This part carries four swinging bucket rings on a centrifuge hub at 4,500 rpm. Heights are from its underside.

- Rings: four at 90 degrees, 67.5 mm across and 24 mm high. Each turns on a level tangential axis 76 mm out and 9.5 mm up. Allow a 0.3 mm shim and 0.35 mm play a side. Buckets swing outward until level.
- Pivot pins, two a ring, entered from the ring side: 10.95 mm at the yoke's face, tapering 14 degrees a side with a 3 mm blend to a 9.52 mm press-fit shank, 11.5 mm long overall. Outside go a 16 mm washer and M8 nut.
- Hub: 32 mm face, spigot 17.49 × 4 mm, four M3 threads at 11.5 mm radius, midway between rings.
- Rotor nut: 13 mm body passes up through the centre. Its 15 mm flange, top at -4.4 mm, must rise 8 mm but stay captive.

Each pin pulls outward with 4.69 kN, 3 mm inside the bay. Two opposite places may be lightly loaded. It is steam sterilised. We need 600 a year.

A level bucket has to leave its bay outward, so the bays are open and the part becomes a cross of four forked arms. Milling 7075-T7351 plate suits 600 a year, and one 19 mm thickness puts the pivots at mid-height.

Ring, shims and play make each bay 68.8 mm wide. The prongs are 12.5 mm thick, so the shank ends inside and the nut clamps on the outer face. At the pin hole, pull and bending give 4,690/117 + 4,690 × 9.2/234 = 224 MPa.

The temper is T7351, not the stronger T6, because of the pins. Each pin, pressed in 0.02 mm oversize, leaves about 100 MPa of lasting tension across the plate's thickness, in a bare bore that meets steam. In that direction T6 can crack by stress corrosion from about 50 MPa, and a split prong lets a bucket go at speed. T7351 resists this. It yields at about 390 MPa, so the pin hole works at nearly 60% of yield, where T6 would stay under half.

Arms are 10 mm wide. With one neighbour unloaded they reach about 204 MPa. The bay's back corners have 14 mm radii and the crotches 8 mm.

Each pin hole has a 14-degree seat, then an 8-degree relief that clears the pin's blend. Pin holes and register are masked from the anodising. The central register is 4.5 mm deep, which lets the nut rise 8.9 mm, and the 13.5 mm hole above it stops the flange. A 10 mm hole passes through each fork.

The part in FreeCAD (millimetres):

```python
"""Yoke, milled from 7075-T7351 plate; T6 could crack around the pressed-in pins."""

from math import cos, hypot, radians, sin, sqrt, tan

import FreeCAD as App
import Part
from FreeCAD import Vector

PLACES = (0, 90, 180, 270)
EDGE, FINE_EDGE = 0.5, 0.3  # chamfers
M3_CLEAR = 3.4
RING_D = 67.5
SHIM_T = 0.3
END_PLAY = 0.35  # a side; two full and two empty buckets draw a prong in by 0.25 at top speed
YOKE_T, YOKE_EDGE = 19, 0.8
YOKE_R = 97  # over the prongs' tips
ARM_W = 10
BAY_W = RING_D + 2 * (SHIM_T + END_PLAY)  # between the two prongs of a place
BAY_ROOT = 19  # from the axis to the back of a bay
PRONG_W = 12.5
CROTCH = 78  # from the axis to the web between the prongs of an arm
ROOT_FILLET, NECK_FILLET, CROTCH_FILLET, TIP_FILLET = 14, 6, 8, 1
FORK_HOLE_D, FORK_HOLE_R = 10, 67.5  # right through
PIVOT_R = 76  # from the axis to the pivots
PIN_HOLE_D = 9.5
REGISTER_D, REGISTER_H = 17.5, 4.5  # takes the hub's spigot
NUT_HOLE_D = 13.5
HUB_SCREW_R = 11.5
HUB_SCREW_SINK = 0.2  # of the heads under the top face
JOURNAL_D = 10.95
SEAT_ANGLE = 14
SEAT_L = (JOURNAL_D - PIN_HOLE_D) / 2 / tan(radians(SEAT_ANGLE))
RELIEF_ANGLE, RELIEF_L = 8, 3.5  # a flatter cone takes the edge off between the prong's seat and hole, clear of the pin's blend
RELIEF_D = PIN_HOLE_D + 2 * RELIEF_L * tan(radians(RELIEF_ANGLE))
HEAD_D, HEAD_RIM = 5.5, 0.4
HUB_SINK_R = HEAD_D / 2 + HEAD_RIM + HUB_SCREW_SINK
PRONG_OUT = BAY_W / 2 + PRONG_W
X, Z = Vector(1, 0, 0), Vector(0, 0, 1)


def polar(r, angle):
    return r * cos(radians(angle)), r * sin(radians(angle))


FORK_HOLES = [polar(FORK_HOLE_R, a + 45) for a in PLACES]
HUB_SCREWS = [polar(HUB_SCREW_R, a + 45) for a in PLACES]


def prism(points):
    corners = [Vector(x, y, 0) for x, y in points]
    return Part.Face(Part.makePolygon(corners + corners[:1])).extrude(Vector(0, 0, YOKE_T))


def uprights(shape):
    return [e for e in shape.Edges if e.BoundBox.ZLength > YOKE_T / 2]


def hole_rims(shape, z):
    return [e for e in shape.Edges if len(e.Vertexes) == 1 and abs(e.CenterOfMass.z - z) < 0.01]


def countersunk_hole(radius, sink_radius, depth, top):
    """Down from top, with a 90 degree countersink."""
    hole = Part.makeCylinder(radius, depth, top, -Z)
    return hole.fuse(Part.makeCone(sink_radius, 0, sink_radius, top, -Z))


def yoke_blank():
    flank = ARM_W / sqrt(2)
    web = CROTCH * sqrt(2) - PRONG_OUT
    neck = BAY_W / 2 + flank

    half = [(BAY_ROOT, BAY_ROOT - flank), (neck, BAY_W / 2), (YOKE_R + 1, BAY_W / 2)]
    bay = prism([(x, -y) for x, y in half] + half[::-1])
    bay = bay.makeFillet(NECK_FILLET, [e for e in uprights(bay) if abs(e.CenterOfMass.x - neck) < 0.01])
    bay = bay.makeFillet(ROOT_FILLET, [e for e in uprights(bay) if abs(e.CenterOfMass.x - BAY_ROOT) < 0.01])

    fork = prism([(PRONG_OUT, web), (web, PRONG_OUT), (YOKE_R, PRONG_OUT), (PRONG_OUT, YOKE_R)])
    fork = fork.makeFillet(
        CROTCH_FILLET, [e for e in uprights(fork) if hypot(e.CenterOfMass.x, e.CenterOfMass.y) < YOKE_R]
    )

    blank = Part.makeCylinder(YOKE_R, YOKE_T)
    blank = blank.cut([s.rotated(Vector(), Z, a) for a in PLACES for s in (bay, fork)])
    tips = [e for e in uprights(blank) if hypot(e.CenterOfMass.x, e.CenterOfMass.y) > YOKE_R - 0.01]
    return blank.makeFillet(TIP_FILLET, tips)


yoke = yoke_blank()
yoke = yoke.makeChamfer(YOKE_EDGE, [e for e in yoke.Edges if e.BoundBox.ZLength < YOKE_T / 2])

yoke = yoke.cut([Part.makeCylinder(FORK_HOLE_D / 2, YOKE_T, Vector(x, y, 0)) for x, y in FORK_HOLES])
yoke = yoke.cut(Part.makeCylinder(NUT_HOLE_D / 2, YOKE_T))
yoke = yoke.cut(Part.makeCylinder(REGISTER_D / 2, REGISTER_H))

forks = [e for e in hole_rims(yoke, 0) if e.Curve.Radius < REGISTER_D / 2 - 0.01]
yoke = yoke.makeChamfer(EDGE, forks + hole_rims(yoke, YOKE_T))
register = [e for e in hole_rims(yoke, 0) if abs(e.Curve.Radius - REGISTER_D / 2) < 0.01]
yoke = yoke.makeChamfer(FINE_EDGE, register)

yoke = yoke.cut([countersunk_hole(M3_CLEAR / 2, HUB_SINK_R, YOKE_T, Vector(x, y, YOKE_T)) for x, y in HUB_SCREWS])

# each pivot's z axis points out through its prong
pivots = [
    App.Placement(Vector(), App.Rotation(Z, a))
    * App.Placement(Vector(PIVOT_R, 0, YOKE_T / 2), App.Rotation(X, side))
    for a in PLACES
    for side in (-90, 90)
]
pin_hole = countersunk_hole(PIN_HOLE_D / 2, PIN_HOLE_D / 2 + FINE_EDGE, PRONG_W, Vector(0, 0, PRONG_OUT))
seat = Part.makeCone(JOURNAL_D / 2, PIN_HOLE_D / 2, SEAT_L, Vector(0, 0, BAY_W / 2))
relief = Part.makeCone(RELIEF_D / 2, PIN_HOLE_D / 2, RELIEF_L, Vector(0, 0, BAY_W / 2))
for tool in (pin_hole, seat, relief):
    yoke = yoke.cut([tool.transformed(pivot.toMatrix()) for pivot in pivots])

result = yoke
Part.show(result)
```
